Crews haul our underwater vehicle out by its tether, with up to 172 N straight aft. The tether is held by a plastic cleat that would give way alone; this piece backs it up from behind and leads the pull into the frame.

The origin is the hull's axis, y up. Two rails end at x = ±26, y = 58, with M3 threads facing aft. Their sockets and the cleat's back share one flat plane, and your piece goes aft of it. The cleat stands at x = 0, and the 4 mm tether passes it at x = ±9.2, y = 74. A sleeve 121 mm across, concentric with the hull, runs through the plane and must stay clear; only round each rail is it cut away, 8.6 mm across. Salt water. One per vehicle, 3,000 a year.

Between the sleeve and the tether there is only a narrow curved strip, so the bridge is an arc 11 mm wide, from 60.8 to 71.8 mm radius. It clears the sleeve, and passes under the tether.

Taken as a beam over the 52 mm between the rails, it bends with 172 x 52 / 4 = 2,236 N mm. At 3 mm thick its section modulus is 16.5 mm³, which gives 136 MPa against about 195 for 5052-H32. At 2 mm it would be 305 MPa, and would stay bent. The tether pulls 16 mm outside the line between the screws, which adds a twist that a pull test must settle.

The rails lie 2.7 mm inside the arc's middle line, so a 3.3 mm hole alone would leave only 1.1 mm at the inner edge. An 8 mm round at each hole restores the metal there, gives the screw head a full seat, and fits where the sleeve is cut away.

It is flat, so laser cutting makes it without a tool of its own. Anodising protects it from salt water.

The part in build123d (millimetres):

```python
"""Rear bridge. Ties the upper rails behind the tether cleat."""

from build123d import *

RAIL_X = 26
RAIL_Z = 58
WALL = 2.5
SLEEVE_BORE = 115
THUMB_D = 8
BRIDGE_T = 3
BRIDGE_W = 11
CUT = Mode.SUBTRACT

r = SLEEVE_BORE / 2 + WALL + 0.8 + BRIDGE_W / 2
with BuildPart() as bridge:
    with BuildSketch():
        with BuildLine():
            arc = CenterArc((0, 0), r, 64, 52)
        SlotArc(arc, BRIDGE_W)
        with Locations((RAIL_X, RAIL_Z), (-RAIL_X, RAIL_Z)):
            Circle(THUMB_D / 2)
            Circle(1.65, mode=CUT)
    extrude(amount=BRIDGE_T)

result = bridge.part
```
